We need 3,000 central bodies a year for a six-rotor spraying drone, each joining arms, legs and electronics and keeping spray out. From its centre in the arms' plane, 30 x 38 mm arm tubes (10 mm corners) run out at 30° and every 60° on; each is pushed up by 118 N at 703.5 mm and brings three wires into a central bay, where a 126 mm power board hangs from four screws (radius 57.5, at 60°, 120°, 240°, 300°, height −22). M3 screws hold a gasketed canopy (six, radius 158, over the arms, height 37), a deck (radius 79, at 30°, 150°, 210°, 330°, height 28) and four leg feet (40 x 30 mm patterns at x ±65.5, y ±106, height −30.5); a belly cover has six screws at radius 79 from 0°, the nose (toward −x) a 26 mm camera window centred at height −2, with screws at ±25, height −15, and the tail an 18 mm high lens at height 11. Two modules are taped on top at height 26: a 28 x 46 mm receiver at x −122 and a 28 x 40 mm power module at x 122.

Each arm brings 118 × (703.5 − 170) = 63 N m to the hub's face, so I hold it over 98 mm, from radius 72 to 170. One moulding in PA6-GF30 does this and encloses the electronics: walls of 2.8 mm and a grid of 1.3 mm ribs, cored from above and below.

The sockets are milled afterwards. A core with half a degree of draft would leave the mouth 0.86 mm wide a side, while the cutter leaves 0.15 mm all along, with a 1 mm lead-in. Two M3 screws above and two below keep each arm in. A 22 mm hole through the wall at its root passes the wires.

In the bay a ledge with a 104 mm opening carries the board from below, so the sockets on it stay in reach from above. The canopy, deck and leg feet get brass inserts in bosses, since they come off for repair. A groove 1.5 mm deep in the rim takes the canopy gasket's tongue.

The part in build123d (millimetres):

```python
"""Hub."""

from functools import cache
from math import cos, radians, sin, tan
from build123d import *

DRAFT = 0.6  # degrees, on mouldings
M3_INSERT_D = 4
M3_INSERT_L = 5
PILOT = 2.3  # for 2.9 tapping screws
SIDES = (-1, 1)
ARM_ANGLES = [30 + 60 * k for k in range(6)]
ARM_W = 30
ARM_H = 38
ARM_R = 10
ARM_ROOT = 72
ARM_PLAY = 0.15
HUB_LEAD = 1
HUB_R, HUB_TOP, HUB_KNEE, HUB_BOTTOM, HUB_BEVEL = 170, 26, -31, -45, 40
HUB_WALL, HUB_SKIN, RIB = 2.8, 2.4, 1.3
FACE_HALF, FACE_LONG, HUB_WAIST = 35.5, 45.5, (62, 138)
RINGS, RIB_OFFSET, RING_KINK = (91, 109, 127, 145), 17, 25
BAY_R, LEDGE_Z, LEDGE_BORE, CABLE_WAY = 69, -22, 104, 22
ROOT_SCREWS = RINGS[::2]
SOCKET_WALL, ROOT_SEAT, BOSS_D = 3.2, 23, 7.6
PAD_W, PAD_FROM = 55, 84
CANOPY_SCREW_R, CANOPY_POST = 158, 37
COVER_SCREW_R = 79
DECK_Z = 28
DECK_ANGLES, BOARD_ANGLES, BELLY_ANGLES = (30, 150, 210, 330), (60, 120, 240, 300), range(0, 360, 60)
LENS_Z, LENS = 11, (32, 22, 18)  # upper width, lower width, height
PANEL_Z = -2
PANEL_SCREW = 25
PANEL_SCREW_Z = -15
CAMERA_WINDOW = 26
RIM_GROOVE, RIM_GROOVE_DEPTH = (0.9, 1.9), 1.5  # in the hub's rim, measured from its outside
BOARD_SCREW_R = 57.5
LEG_X = 65.5
FOOT_Y = 106
FOOT_HOLES = (40, 30)
FOOT_PATTERN = [(i * FOOT_HOLES[0] / 2, j * FOOT_HOLES[1] / 2) for i in SIDES for j in SIDES]


def polar(along, across, angle):
    """A point of a frame that is turned about z."""
    c, s = cos(radians(angle)), sin(radians(angle))
    return along * c - across * s, along * s + across * c


def both_sides(half):
    """A whole outline from its half on the +y side."""
    return [*half, *((x, -y) for x, y in reversed(half))]


def outline(points, radius=0.0, grow=0.0):
    """A flat face through corners, grown all round and then rounded."""
    area = sum(a[0] * b[1] - b[0] * a[1] for a, b in zip(points, [*points[1:], points[0]]))
    with BuildSketch() as shape:
        Polygon(*(points if area > 0 else points[::-1]), align=None)
        if grow:
            offset(amount=grow, kind=Kind.INTERSECTION)
        if radius:
            fillet(shape.vertices(), radius)
    return shape.face()


def oblong(x0, x1, y0, y1, radius=0.0, grow=0.0):
    return outline([(x0, y0), (x1, y0), (x1, y1), (x0, y1)], radius, grow)


def drafted(face, z0, z1, angle=DRAFT, plane=Plane.XY):
    """A face extruded from z0 to z1 of a plane; it narrows on the way by the draft angle."""
    start = Plane((0, 0, z0), z_dir=(0, 0, z1 - z0))
    solid = Solid.extrude(face.face().moved(Pos(0, 0, z0)), (0, 0, z1 - z0))
    if angle:
        solid = solid.draft([f for f in solid.faces() if abs(f.normal_at().Z) < 0.5], start, angle)
    return solid.moved(plane.location)


def peg(d, z0, z1, at=(0, 0), angle=0.0, plane=Plane.XY):
    """A round boss or core pin, d across at z0, that narrows toward z1 by the draft angle."""
    start, length = Plane((*at, z0), z_dir=(0, 0, z1 - z0)), abs(z1 - z0)
    solid = Solid.make_cone(d / 2, d / 2 - length * tan(radians(angle)), length, start) if angle else Solid.make_cylinder(d / 2, length, start)
    return solid.moved(plane.location)


def arm_section(grow=0.0):
    """The inner arm's outline, for Plane.YZ."""
    return oblong(-ARM_W / 2, ARM_W / 2, -ARM_H / 2, ARM_H / 2, ARM_R + grow, grow)


def on_arms(shapes, angles=ARM_ANGLES):
    return [shape.moved(Rot(0, 0, a)) for a in angles for shape in shapes]


ACROSS = Plane.XZ  # its z is -y
HUB_QUARTER = [polar(HUB_R, -FACE_LONG, 30), polar(HUB_R, FACE_HALF, 30), HUB_WAIST, (FACE_HALF, HUB_R)]
HUB_PLAN = both_sides([*HUB_QUARTER, *((-x, y) for x, y in reversed(HUB_QUARTER))])
END_X = HUB_QUARTER[0][0]
TAIL_WALL = Plane((END_X - HUB_TOP * tan(radians(DRAFT)), 0, 0), x_dir=(0, 1, 0), z_dir=(cos(radians(DRAFT)), 0, -sin(radians(DRAFT))))
NOSE_WALL = Plane(Rot(0, 0, 180) * TAIL_WALL.location)
PAD_HOLES = [(sx * LEG_X + x, sy * FOOT_Y + y) for sy in SIDES for sx in SIDES for x, y in FOOT_PATTERN]


def ring_plan(r, grow=0.0, radius=0.0, half=RIB_OFFSET):
    """The twelve-sided outline of the bay and of the ring ribs."""
    return outline([polar(r, s * half, a) for a in ARM_ANGLES for s in SIDES], radius, grow)


def rim_band(outer, inner, z0, z1, angle):
    """A band round the hub's rim between two depths from its outside; it narrows toward z1."""
    return drafted(outline(HUB_PLAN, grow=-outer), z0, z1, angle).cut(drafted(outline(HUB_PLAN, grow=-inner), z0, z1, -angle))


def lens_outline(grow=0.0):
    upper, lower, height = (v / 2 for v in LENS)
    return outline([(-lower, -height), (lower, -height), (upper, height), (-upper, height)], 3 + grow, grow)


def hub_skin(wall=0.0, skin=0.0):
    """The hub's outer body with its four leg recesses, or the room inside its walls."""
    knee = HUB_KNEE + wall * tan(radians(HUB_BEVEL / 2))
    with BuildPart() as body:
        add(drafted(outline(HUB_PLAN, grow=-wall), HUB_TOP, knee))
        add(drafted(outline(HUB_PLAN, grow=-wall - (HUB_TOP - knee) * tan(radians(DRAFT))), knee, HUB_BOTTOM + skin, HUB_BEVEL))
        for sx in SIDES:
            for sy in SIDES:
                pad = oblong(sx * LEG_X - PAD_W / 2, sx * LEG_X + PAD_W / 2, sy * PAD_FROM, sy * 2 * HUB_R, grow=skin)
                add(drafted(pad, HUB_KNEE + 0.5 + skin, HUB_BOTTOM - 1, -3), mode=Mode.SUBTRACT)
    return body.part


PAD_Z = HUB_KNEE + 0.5


@cache
def hub_pockets():
    """The cells of the rib grid, each cored from above, from below or from both sides."""
    with BuildSketch() as grid:
        add(outline(HUB_PLAN))
        add(ring_plan(ARM_ROOT - 0.1), mode=Mode.SUBTRACT)
        add([ring_plan(r, RIB / 2, half=RING_KINK).cut(ring_plan(r, -RIB / 2, half=RING_KINK)) for r in RINGS], mode=Mode.SUBTRACT)
        add(on_arms([oblong(0, 2 * HUB_R, y - RIB / 2, y + RIB / 2) for y in (-RIB_OFFSET, 0, RIB_OFFSET)]), mode=Mode.SUBTRACT)
        add(on_arms([oblong(0, 2 * HUB_R, -RIB / 2, RIB / 2)], BOARD_ANGLES), mode=Mode.SUBTRACT)
        Rectangle(2 * polar(RINGS[-1], -RING_KINK, 30)[0], RIB, mode=Mode.SUBTRACT)
    room, rings = hub_skin(HUB_WALL, HUB_SKIN), [ring_plan(r, half=RING_KINK) for r in RINGS]
    arch = drafted(arm_section(SOCKET_WALL), BAY_R, HUB_R, 0, Plane.YZ)
    vault = drafted(oblong(-RIB_OFFSET, RIB_OFFSET, 2 * HUB_BOTTOM, ARM_H / 2 + 0.5, ARM_R + 3), BAY_R, HUB_R, 0, Plane.YZ)
    along_arm = [drafted(oblong(RINGS[-1] + 1, HUB_R - 3.2, y - 3.4, y + 3.4), HUB_BOTTOM, HUB_TOP, 0.55) & vault for y in (-12.6, -4.2, 4.2, 12.6)]  # gills
    between = []
    for cell in grid.faces():
        x, y, _ = cell.center()
        arm = max(ARM_ANGLES, key=lambda a: polar(x, y, -a)[0])
        ring = sum(not plan.is_inside((x, y)) for plan in rings)
        if abs(polar(x, y, -arm)[1]) < RIB_OFFSET:  # over and under the arch of a socket
            if arm == ARM_ANGLES[0]:
                cell = cell.moved(Rot(0, 0, -arm))
                along_arm.append((drafted(cell, HUB_TOP, 1, 0.55) & room.moved(Rot(0, 0, -arm))).cut(arch))
                along_arm += [drafted(cell, HUB_BOTTOM, HUB_TOP, 0.55) & vault] if ring < len(RINGS) else []
        elif abs(y) > abs(x) * tan(radians(30)) or ring in (0, len(RINGS)):  # over a leg, round the bay or along the rim
            between.append(drafted(cell, HUB_TOP, HUB_BOTTOM, 0.55) & room)
        elif ring == 1:  # nose and tail: a web at half height, then a flat pad for electronics
            between += [drafted(cell, HUB_TOP, HUB_SKIN / 2, 0.55), drafted(cell, HUB_BOTTOM, -HUB_SKIN / 2, 0.55)]
        else:
            between.append(drafted(cell, HUB_BOTTOM, HUB_TOP - HUB_SKIN, 0.55))
    return between + on_arms(along_arm)


def hub_windows():
    """The openings in the nose (camera window and panel screws) and in the tail (lens)."""
    w = CAMERA_WINDOW / 2
    nose = [drafted(oblong(-w, w, PANEL_Z - w, PANEL_Z + w, 4), 1, -HUB_WALL - 1, 0, NOSE_WALL), *(peg(PILOT, 1, -8.5, (s * PANEL_SCREW, PANEL_SCREW_Z), plane=NOSE_WALL) for s in SIDES)]
    return nose, [drafted(lens_outline().moved(Pos(0, LENS_Z)), 1, -HUB_WALL - 1, 0, TAIL_WALL)]


@cache
def hub_moulding():
    """The hub as it leaves the mould."""
    crown = ARM_H / 2 + 1.5
    with BuildPart() as hub:
        add(hub_skin())
        bay = [drafted(ring_plan(BAY_R + 0.4), HUB_TOP, LEDGE_Z + HUB_SKIN), drafted(ring_plan(BAY_R + 0.2), HUB_BOTTOM, LEDGE_Z), peg(LEDGE_BORE, LEDGE_Z + HUB_SKIN, LEDGE_Z, angle=2)]
        add(hub_pockets() + bay, mode=Mode.SUBTRACT)
        # Bosses: canopy posts, arm screws, deck, belly cover, board, leg sockets, camera panel
        bosses = on_arms([
            peg(BOSS_D, CANOPY_POST, crown, (CANOPY_SCREW_R, 0), -DRAFT),
            *(peg(d, z, crown, (x, 0), -0.55) for x in ROOT_SCREWS for d, z in ((8.8, HUB_BOTTOM), (9.4, HUB_TOP)))])
        bosses += on_arms([peg(BOSS_D, DECK_Z, crown, (COVER_SCREW_R, 0), -DRAFT)], DECK_ANGLES)
        bosses += on_arms([peg(6, HUB_BOTTOM + 10, HUB_BOTTOM + 1, (COVER_SCREW_R, 0), -1)], BELLY_ANGLES)
        bosses += on_arms([peg(6.5, LEDGE_Z + 10, LEDGE_Z + 1, (BOARD_SCREW_R, 0), -1)], BOARD_ANGLES)
        bosses += [peg(BOSS_D, PAD_Z + 8, PAD_Z + 1, at, -1) for at in PAD_HOLES]
        bosses += [drafted(oblong(-END_X + 2, -END_X + 10, s * PANEL_SCREW - 3, s * PANEL_SCREW + 3), PANEL_SCREW_Z + 3, HUB_BOTTOM, -0.55) & hub_skin(2, 2) for s in SIDES]
        add(bosses)
        holes = on_arms([
            peg(M3_INSERT_D, CANOPY_POST, CANOPY_POST - M3_INSERT_L, (CANOPY_SCREW_R, 0)), peg(3.6, CANOPY_POST, crown + 1, (CANOPY_SCREW_R, 0), DRAFT),
            *(peg(3.6, s * ROOT_SEAT, s, (x, 0), 0.55) for x in ROOT_SCREWS for s in SIDES),
            *(peg(6, s * ROOT_SEAT, -s * HUB_BOTTOM, (x, 0), -DRAFT) for x in ROOT_SCREWS for s in SIDES)])
        holes += on_arms([peg(M3_INSERT_D, DECK_Z, DECK_Z - M3_INSERT_L - 1, (COVER_SCREW_R, 0))], DECK_ANGLES)
        holes += on_arms([peg(PILOT, HUB_BOTTOM, HUB_BOTTOM + 8.5, (COVER_SCREW_R, 0))], BELLY_ANGLES)
        holes += on_arms([peg(PILOT, LEDGE_Z, LEDGE_Z + 8.5, (BOARD_SCREW_R, 0))], BOARD_ANGLES)
        holes += [peg(M3_INSERT_D, PAD_Z, PAD_Z + M3_INSERT_L + 1, at) for at in PAD_HOLES]
        holes += [room for end in hub_windows() for room in end]
        holes += [rim_band(*RIM_GROOVE, HUB_TOP, HUB_TOP - RIM_GROOVE_DEPTH, 1)]
        holes += [drafted(oblong(-END_X + 3.4, -END_X + 8.4, s * PANEL_SCREW - 1.4, s * PANEL_SCREW + 1.4), PANEL_SCREW_Z - 3, HUB_BOTTOM, -0.55) for s in SIDES]  # under the panel's bosses
        groove = outline([(END_X + 1, HUB_KNEE + 5), (END_X - 1.3, HUB_KNEE + 5), (END_X - 1.5, HUB_KNEE), (END_X - 8.2, HUB_KNEE - 8), (END_X - 8.4, HUB_BOTTOM), (END_X + 1, HUB_BOTTOM)])
        holes += [drafted(groove, y - 1.5, y + 1.5, 0, ACROSS) for y in range(-36, 37, 9)]
        add(holes, mode=Mode.SUBTRACT)
    return hub.part


with BuildPart() as hub:
    add(hub_moulding(), clean=False)
    mouth = drafted(arm_section(ARM_PLAY - 0.5), HUB_R - HUB_LEAD - 0.5, HUB_R + 1, -45, Plane.YZ)
    add(on_arms([drafted(arm_section(ARM_PLAY), ARM_ROOT, HUB_R + 1, 0, Plane.YZ).fuse(mouth, peg(CABLE_WAY, ARM_ROOT, BAY_R - 1, plane=Plane.YZ))]), mode=Mode.SUBTRACT)

result = hub.part
```
